Where a rover's rear cover laps over its deck, this piece keeps wind-driven rain and dust out. The deck's rear edge is turned up at 40°, 620 mm wide and 35 mm long up the slope, measured from the crease. The cover lies parallel, 1 mm above it, and starts level with the crease. Two M5 screws at 296 mm each side of the middle, 20.9 mm up the slope, pull the cover onto steel washers 10 mm across and 1 mm thick. The washers must stay in place while the cover is lowered over them. The cover comes off for service and is light sheet, so it can't press hard. One goes on each rover, 40 a year.

Light sheet held by two screws 592 mm apart can't squeeze solid rubber evenly, so the seal is soft closed-cell foam. At 1.5 mm thick it is pressed to the 1 mm gap, a third of its height, and the washers stop it from being crushed further.

The strip is 620 mm long and 28 mm wide, from 5 to 33 mm up the slope. Its lower edge stays clear of the bend and is sheltered by 5 mm of cover. Its upper edge stops 2 mm short of the sheet's edge.

Two 10.2 mm holes fit round the washers and hold them for assembly. The foam is self-adhesive and stays on the deck when the cover is lifted. It is laser-cut flat, which needs no cutting die.

The model, in OpenSCAD:

```openscad
// Lap gasket. Between the deck's upstand and the hump cover; it holds the two washers that the cover is screwed down on.

$fn = 96;

SKIN = 1.5;
TUBE = 25;
HALF = 310;
DECK_Z = 360;
HUMP_Y = 226;
HUMP_SLOPE = 40;
LAP_SEAL = [5, 33];
// the deck lies on rivet nuts' heads, 1 above its rails; flat foam is squeezed by a third
NUT_HEAD = 1;
FOAM = 1.5;
FOAM_GAP = 1;
CAP_T = 6;
RAIL_X = HALF - SKIN - TUBE / 2;
RAIL_Z = DECK_Z - SKIN - NUT_HEAD;
SIDES = [-1, 1];

LAP_Y = HUMP_Y + (SKIN + FOAM_GAP) / sin(HUMP_SLOPE);  // the deck turns up here, and reaches under the hump cover
HUMP_RAIL_Y = LAP_Y + (TUBE - SKIN - NUT_HEAD) / tan(HUMP_SLOPE) + (SKIN + CAP_T) / sin(HUMP_SLOPE);

// the washers' distance up the slope from the deck's bend
CAP_Y = (HUMP_RAIL_Y - TUBE / 2 / tan(HUMP_SLOPE) - LAP_Y) * cos(HUMP_SLOPE)
      + (RAIL_Z + TUBE / 2 - DECK_Z) * sin(HUMP_SLOPE)
      - CAP_T / 2 / tan(HUMP_SLOPE);

linear_extrude(FOAM)
    difference() {
        translate([-HALF, LAP_SEAL[0]])
            square([2 * HALF, LAP_SEAL[1] - LAP_SEAL[0]]);
        for (s = SIDES)
            translate([s * RAIL_X, CAP_Y])
                circle(d = 10.2);
    }
```
